- What it does: a box of freight is strapped up against two of these under a drone. It keeps the box level and off the frame's tubes.
- Datum: middle of the bearer's top face, y along its length.
- Above: two clamp blocks with flat undersides, centred at y = ±93, each 32 mm long in y and 16 mm wide.
- Four M3 screws come down through them at y = ±81 and ±105, and end 6 mm below the datum face.
- Below: a 2 mm rubber strip, 20 mm wide, against the box, which is 400 mm long and 300 mm wide.
- Load: up to 191 N upward at mid-length, if the box bears on one side only.
- Outdoors, wet.
- 400 a year.

A plain bar does this job, so I saw it from 20 x 8 mm flat bar in 6061-T6 and only drill and tap it.

The worst case is the whole 191 N in the middle of the 186 mm between the blocks. The moment is 191 x 186 / 4 = 8.9 N m, and the section modulus 20 x 8² / 6 = 213 mm³, so the stress is 42 MPa. The bar bends about 0.4 mm, too little to tilt the box.

The thickness also suits the screws. They enter 6 mm, twice their diameter, and stop 2 mm short of the lower face, so nothing presses into the rubber or the box. The bar itself is tapped, which saves four nuts that would stand in the box's way.

A width of 20 mm takes the rubber strip and covers the blocks' 16 mm. The length of 240 mm leaves 15 mm beyond the outer screws.

The part in CadQuery (millimetres):

```python
"""Freight bearer. The origin is the middle of its lower face; the brief's datum, the top face, is at z = 8."""

import cadquery as cq

LEG_Y = 93
SADDLE_BOLT = 12
BEARER_W = 20
BEARER_T = 8
BEARER_L = 240

BEARER_HOLES = [(0, t * LEG_Y + s * SADDLE_BOLT) for t in (1, -1) for s in (1, -1)]

# The clamp blocks' screws end inside it
bearer = (
    cq.Workplane("XY")
    .box(BEARER_W, BEARER_L, BEARER_T, centered=(True, True, False))
    .pushPoints(BEARER_HOLES)
    .circle(3 / 2)
    .cutThruAll()
)

result = bearer
```
